Three large servo motors on a robot each stand 90 mm off their seat, because the driven hub, 60 mm in diameter, reaches up to the motor's shaft; 180 of these distance pieces are needed a year. The motor has a 220 mm square flange, a 200 mm pilot 4 mm high and four M12 screws on a 235 mm circle. The seat has a 200 mm recess 8 mm deep and four M12 threads on the same circle. A step round the recess's mouth, 207.8 mm across and 2.4 mm deep, holds a 3 mm O-ring that this piece must squeeze. Motor and seat must share an axis within a few hundredths. The motor weighs up to 75 kg, is 480 mm long and may lie level; grease on the seat's side must not reach it.

A level motor bends this piece with only 75 × 9.81 × 0.33 = 0.24 kN·m, so strength is no issue and aluminium 6061-T6 saves two thirds of steel's weight. What counts is the common axis. The body is turned from a 266 mm round, with a 7 mm spigot below and a 5 mm recess above, and both are finish-turned, the second clocked true to the first; aluminium would clog a grinding wheel.

Four flats then bring it to the motor's 220 mm square. Two pockets in each flat, 120 × 24 × 14 mm, take out 0.8 kg in all.

The hub runs through a 70 mm bore. At the foot, a pocket 80 mm across takes a 60 × 80 × 8 shaft seal that runs on the hub and keeps the grease below. The flat face round the spigot squeezes the seat's O-ring, so none creeps out round the spigot. Four 13.5 mm holes go right through, so one set of long screws clamps motor and mount to the seat.

The model, in build123d:

```python
"""Motor mount. Stands between a large motor and its reducer, and holds the input seal."""

import math
from collections import namedtuple
from build123d import *

LEAD = 1  # lead-in of seats and spigots
CAST_BREAK = 1
BREAK_RUN = 0.5
SLIP = 0.04
FINE_SLIP = 0.02
SQUEEZED = 0.8
GLAND_W = 1.3
MOUNT_H, MOUNT_CORNER, MOUNT_POCKET, SPIGOT_H = 90, 266, (120, 24, 14), 7
Motor = namedtuple("Motor", "square pilot circle screw flange shaft stub stator brake end key hub")
BIG = Motor(220, 200, 235, 12, 22, 42, 110, 205, 275, 360, (12, 8, 80, 5), 60)
PILOT_H = 4
CLEAR = {3: 3.4, 4: 4.5, 5: 5.5, 6: 6.6, 8: 9, 10: 11, 12: 13.5, 16: 17.5, 20: 22}
HIGH = (Align.CENTER, Align.CENTER, Align.MAX)
UP = (0, 0, 1)


def polar(r, angle):
    return r * math.cos(math.radians(angle)), r * math.sin(math.radians(angle))


def slip_r(d, play=SLIP):
    return (d - play) / 2


def ring(count, r, start=0.0):
    return [polar(r, start + 360 * k / count) for k in range(count)]


def on(origin, normal):
    """A face's plane. Its own x is the piece's x, or y on faces that look along x."""
    return Plane(origin, x_dir=(0, 1, 0) if abs(normal[0]) == 1 else (1, 0, 0), z_dir=normal)


def joined(arcs):
    """A face from (start, heading, end) arcs with straight lines between them."""
    edges = []
    for (start, heading, end), (following, _, _) in zip(arcs, arcs[1:] + arcs[:1]):
        if (end - start).length > 1e-6:
            edges.append(Edge.make_tangent_arc(start, heading, end))
        edges.append(Edge.make_line(end, following))
    return Face(Wire(edges))


def rounded(corners, radius=0):
    """A polygon whose corners (x, y) or (x, y, radius) are rounded."""
    points, arcs = [Vector(c[0], c[1]) for c in corners], []
    for k, corner in enumerate(corners):
        a, b = (points[k - 1] - points[k]).normalized(), (points[(k + 1) % len(points)] - points[k]).normalized()
        reach = (corner[2] if len(corner) > 2 else radius) / math.tan(math.radians(a.get_angle(b)) / 2)
        arcs.append((points[k] + a * reach, -a, points[k] + b * reach))
    return joined(arcs)


def oblong(x0, x1, y0, y1, radius=0):
    return rounded([(x0, y0), (x1, y0), (x1, y1), (x0, y1)], radius)


def turned(profile, plane=Plane.XY):
    """A profile of (radius, height) or (radius, height, corner radius), revolved about the plane's normal."""
    with BuildPart() as part:
        revolve(Plane(plane.origin, plane.x_dir, -plane.y_dir) * rounded(profile), Axis(plane.origin, plane.z_dir))
    return part.part


def tube(bore, outside, a, b, plane=Plane.XY):
    return turned([(bore / 2, a), (outside / 2, a), (outside / 2, b), (bore / 2, b)], plane)


PAD_CORNER, HEADROOM, OVERRUN = 10, 9, 3
Facing = namedtuple("Facing", "plane outer inner", defaults=[0])
Pad = namedtuple("Pad", "plane length width over", defaults=[HEADROOM])
Bore = namedtuple("Bore", "plane d depth cored lead", defaults=[0, LEAD])
Spigot = namedtuple("Spigot", "plane d height around lead", defaults=[LEAD])
Slot = namedtuple("Slot", "plane width depth length")  # along the plane's y, open at both ends
Undercut = namedtuple("Undercut", "plane outer inner cutter")  # the back of a flange, where bolt heads bear; cutter: a disc's diameter, width and neck
Holes = namedtuple("Holes", "plane spots d depth kind well pitch lead", defaults=["drill", None, None, 0])  # kind: drill, tap, ream, sink or hold; well: counterbore (d, depth); lead: chamfer at the mouth
Rim = namedtuple("Rim", "plane d size", defaults=[CAST_BREAK])  # the chamfer round a round face
Border = namedtuple("Border", "plane outline size inside", defaults=[CAST_BREAK, False])  # the chamfer round any other face, or inside a pocket's mouth


def mouth_d(holes):
    return holes.well[0] if holes.well else holes.d


def border_path(cut):
    """The way of the chamfer cutter's point."""
    return cut.outline.outer_wire().offset_2d(-BREAK_RUN if cut.inside else BREAK_RUN, Kind.INTERSECTION)


def border_chip(cut):
    depth = cut.size + BREAK_RUN
    floor = cut.plane.offset(-depth) * Face(border_path(cut))
    with BuildPart() as chip:
        if not cut.inside:
            extrude(floor, amount=depth, dir=cut.plane.z_dir)
        extrude(floor, amount=depth, dir=cut.plane.z_dir, taper=-45 if cut.inside else 45, mode=Mode.ADD if cut.inside else Mode.SUBTRACT)
    return chip.part


def machine(cuts):
    """Cuts the features into the part that is being built."""
    for cut in cuts.values():
        if isinstance(cut, Facing):
            r = max(cut.inner / 2 - OVERRUN, 0)
            add(turned([(r, 0), (cut.outer / 2, 0), (cut.outer / 2, HEADROOM), (r, HEADROOM)], cut.plane), mode=Mode.SUBTRACT)
        elif isinstance(cut, Pad):
            extrude(cut.plane * oblong(-cut.length / 2, cut.length / 2, -cut.width / 2, cut.width / 2, PAD_CORNER), amount=cut.over, dir=cut.plane.z_dir, mode=Mode.SUBTRACT)
        elif isinstance(cut, Slot):
            with Locations(cut.plane):
                Box(cut.width, cut.length, cut.depth, align=HIGH, mode=Mode.SUBTRACT)
        elif isinstance(cut, Undercut):
            add(tube(cut.inner, cut.outer, 0, cut.cutter[1], cut.plane), mode=Mode.SUBTRACT)
        elif isinstance(cut, Bore):
            r = cut.d / 2
            mouth = [(r, -cut.lead), (r + cut.lead, 0)] if cut.lead else [(r, 0)]
            add(turned([(0, -cut.depth), (r, -cut.depth), *mouth, (0, 0)], cut.plane), mode=Mode.SUBTRACT)
        elif isinstance(cut, Spigot):
            r = cut.d / 2
            add(turned([(r, -cut.height), (cut.around / 2, -cut.height), (cut.around / 2, HEADROOM), (r - cut.lead, HEADROOM), (r - cut.lead, 0), (r, -cut.lead)], cut.plane), mode=Mode.SUBTRACT)
        elif isinstance(cut, Rim):
            r = cut.d / 2
            add(turned([(r - cut.size, 0), (r + BREAK_RUN, -cut.size - BREAK_RUN), (r + BREAK_RUN, 0)], cut.plane), mode=Mode.SUBTRACT)
        elif isinstance(cut, Border):
            add(border_chip(cut), mode=Mode.SUBTRACT)
        else:
            with Locations(*places(cut)):
                Cylinder(cut.d / 2, cut.depth, align=HIGH, mode=Mode.SUBTRACT)
                if cut.lead:
                    Cone(mouth_d(cut) / 2 - BREAK_RUN, mouth_d(cut) / 2 + cut.lead, cut.lead + BREAK_RUN, align=HIGH, mode=Mode.SUBTRACT)
                if cut.kind == "sink":
                    Cone(cut.d / 2, cut.well / 2, (cut.well - cut.d) / 2, align=HIGH, mode=Mode.SUBTRACT)
                elif cut.well:
                    Cylinder(cut.well[0] / 2, cut.well[1], align=HIGH, mode=Mode.SUBTRACT)
                if cut.kind == "hold":
                    with Locations((0, 0, -cut.well[1])):
                        Cone(1, cut.well[0] / 2, 0.6 * (cut.well[0] / 2 - 1), align=HIGH, mode=Mode.SUBTRACT)


def places(holes, lift=0.0, frame=Location()):
    """Where the screws of these holes stand, their heads lifted from the plane."""
    return [frame * holes.plane.location * Pos(x, y, lift) for x, y in holes.spots]


def motor_screws(motor, turn=0):
    return ring(4, motor.circle / 2, 45 + turn)


def pilot_recess(top, depth, cord=0):
    """Takes a large motor's pilot, or a mount's spigot and its O-ring."""
    r, step = BIG.pilot / 2, top - SQUEEZED * cord
    mouth = [(r + GLAND_W * cord, top), (r + GLAND_W * cord, step), (r, step)] if cord else [(r + LEAD, top), (r, top - LEAD)]
    return [*mouth, (r, top - depth), (MOUNT_BORE / 2, top - depth)]


def pilot_spigot(face, play):
    r = slip_r(BIG.pilot, play)
    return [(r - LEAD, face - SPIGOT_H), (r, face - SPIGOT_H + LEAD), (r, face)]


MOUNT_BORE = 70
MOUNT_SEAL = (BIG.hub, 80, 8)
SEAL_FLOOR = MOUNT_SEAL[2] + 1 - SPIGOT_H
MOTOR_MOUNT = [(MOUNT_SEAL[1] / 2 + LEAD, -SPIGOT_H), *pilot_spigot(0, FINE_SLIP), (MOUNT_CORNER / 2, 0), (MOUNT_CORNER / 2, MOUNT_H), *pilot_recess(MOUNT_H, PILOT_H + 1),
               (MOUNT_BORE / 2, SEAL_FLOOR), (MOUNT_SEAL[1] / 2, SEAL_FLOOR), (MOUNT_SEAL[1] / 2, LEAD - SPIGOT_H)]
MOUNT_CUTS = {"screw holes": Holes(on((0, 0, MOUNT_H), UP), motor_screws(BIG), CLEAR[12], MOUNT_H)}
for k in range(4):
    flat = Plane((*polar(BIG.square / 2, 90 * k), MOUNT_H / 2), x_dir=(*polar(1, 90 * k + 90), 0), z_dir=(*polar(1, 90 * k), 0))
    MOUNT_CUTS[f"side {k + 1} flat"] = Pad(flat, 170, MOUNT_H + 20, (MOUNT_CORNER - BIG.square) / 2 + 1)
    MOUNT_CUTS |= {f"side {k + 1} pocket {n + 1}": Pad(flat.shift_origin(flat.origin + Vector(0, 0, z)).offset(-MOUNT_POCKET[2]), *MOUNT_POCKET) for n, z in enumerate((-17, 17))}
blank = turned(MOTOR_MOUNT)
cuts = MOUNT_CUTS

with BuildPart() as part:
    add(blank)
    machine(cuts)

result = part.part
```
